- The only part of a tracked robot's drive that touches the solar panels. It must grip wet glass without marking it.
- Bonded to the flat back of a polyurethane belt, 90 mm wide, at a pitch of 70 mm.
- It lifts the belt's back 20 mm off the glass. Guide plates stand 1 mm outside each edge of the belt.
- It goes round wheels where the belt's back has a radius of 74 mm, and must bend with it.
- Load: about 46 N each on level glass, and up to 200 N on the edge of a panel's frame. Pull along the belt: about 28 N.
- Sun, water and grit, 0 to 45 °C.
- 14,400 a year.

At 14,400 a year a mould pays, so the pad is pressed in chloroprene rubber, which stands sun and water.

It is 64 long, which leaves gaps of 6 on the belt, 90 wide and 20 high. A solid block that thick would resist the wheel and strain its bond. Two rows of six-sided cells, eight below and seven above, run straight across it. They are 6 over the flats with 1.6 walls between them. They let the pad bend and settle over a frame's edge. Straight cells also suit the mould, as two combs of pins can form them and draw out sideways.

Below the cells, 1.5 of solid rubber leaves the whole base for bonding. The tread has eight wavy grooves, 2.6 wide and 1.6 deep, that let water out from under the pad. The leading and trailing edges are chamfered by 3.

The model, in CadQuery:

```python
"""Grip pad. Honeycomb cushion with a wavy tread; z = 0 is bonded to the belt all over, and the cells open as it rounds a wheel."""

import math
import cadquery as cq

BOTH = (1, -1)
TRACK_W = 90
PAD_L = 64
PAD_H = 20
PAD_NOSE = 3
CELL_AF, CELL_PITCH, CELL_ROWS = 6, 7.6, ((5, 8), (11.6, 7))  # honeycomb rows: height, cells
TREAD_GROOVES, TREAD_PITCH, TREAD_W, TREAD_DEEP, TREAD_WAVES, TREAD_SWING = 8, 7.4, 2.6, 1.6, 4, 1.5


def sin(angle):
    return math.sin(math.radians(angle))


def cos(angle):
    return math.cos(math.radians(angle))


def pad_cells():
    """The honeycomb's cells, each as its corners (x, z)."""
    r = CELL_AF / 2 / cos(30)
    return [[(CELL_PITCH * (k - (count - 1) / 2) + r * cos(a), z + r * sin(a)) for a in range(30, 390, 60)] for z, count in CELL_ROWS for k in range(count)]


def tread_groove():
    """One wavy groove across a pad, with its floor on z = 0."""
    steps = 4 * TREAD_WAVES + 2
    wave = [(TREAD_SWING * sin(90 * k), TRACK_W * (k - steps / 2) / (steps - 2)) for k in range(steps + 1)]
    left, right = ([(x + s * TREAD_W / 2, y) for x, y in wave] for s in BOTH)
    profile = (
        cq.Sketch()
        .spline(left)
        .spline(right)
        .segment(left[0], right[0])
        .segment(left[-1], right[-1])
        .assemble()
    )
    return cq.Workplane("XY").placeSketch(profile).extrude(2 * TREAD_DEEP)


TREAD_X = [TREAD_PITCH * (k - (TREAD_GROOVES - 1) / 2) for k in range(TREAD_GROOVES)]

groove = tread_groove()

cells = cq.Workplane("XZ")
for cell in pad_cells():
    cells = cells.polyline(cell).close()
cells = cells.extrude(TRACK_W, both=True)

pad = (
    cq.Workplane("XY")
    .box(PAD_L, TRACK_W, PAD_H, centered=(True, True, False))
    .edges("|Y and >Z")
    .chamfer(PAD_NOSE)
    .cut(cells)
)
for x in TREAD_X:
    pad = pad.cut(groove.translate((x, 0, PAD_H - TREAD_DEEP)))

result = pad
```
